A drone's status lamp shines red or green toward the pilot through an 8.2 mm round hole in its case, and this part closes that hole and lets the light out. The case's wall is 1.5 mm thick, and the circuit board with the light sources lies 4 mm behind the wall's inner face; the 2.5 mm next to the board belong to them. The part is put in from inside and bonded there. It meets sun, dust and the odd stone on landing. 3,000 lamps are built a year.

Clear and tough against stones points to polycarbonate, moulded as one small stepped disc. Plain polycarbonate yellows and turns brittle in the sun, so it has to be a clear UV-stabilised grade.

The stem is 8 mm across, so it enters the 8.2 mm hole with 0.1 mm all round. It is 2 mm long and stands 0.5 mm proud of the 1.5 mm wall, with a rounded edge, so light also leaves a little to the side. It narrows by 0.05 mm on the radius, which helps it out of the mould and into the hole.

Behind the wall a flange 11 mm across and 1 mm thick gives the glue a ring about 1.4 mm wide. It also keeps the lens from being pulled out forward if the bond fails. The flange leaves 3 mm above the board, more than the 2.5 mm kept for the light sources.

CAD program (CadQuery, mm):

```python
"""Lamp lens."""

import cadquery as cq

WALL = 1.5
LENS_D = 8

r = LENS_D / 2
lens = (
    cq.Workplane("XZ")
    .polyline([(0, -1), (r + 1.5, -1), (r + 1.5, 0), (r, 0), (r - 0.05, WALL + 0.5), (0, WALL + 0.5)])
    .close()
    .revolve(360, (0, 0, 0), (0, 1, 0))
    .faces(">Z")
    .edges()
    .fillet(0.5)
)

result = lens
```
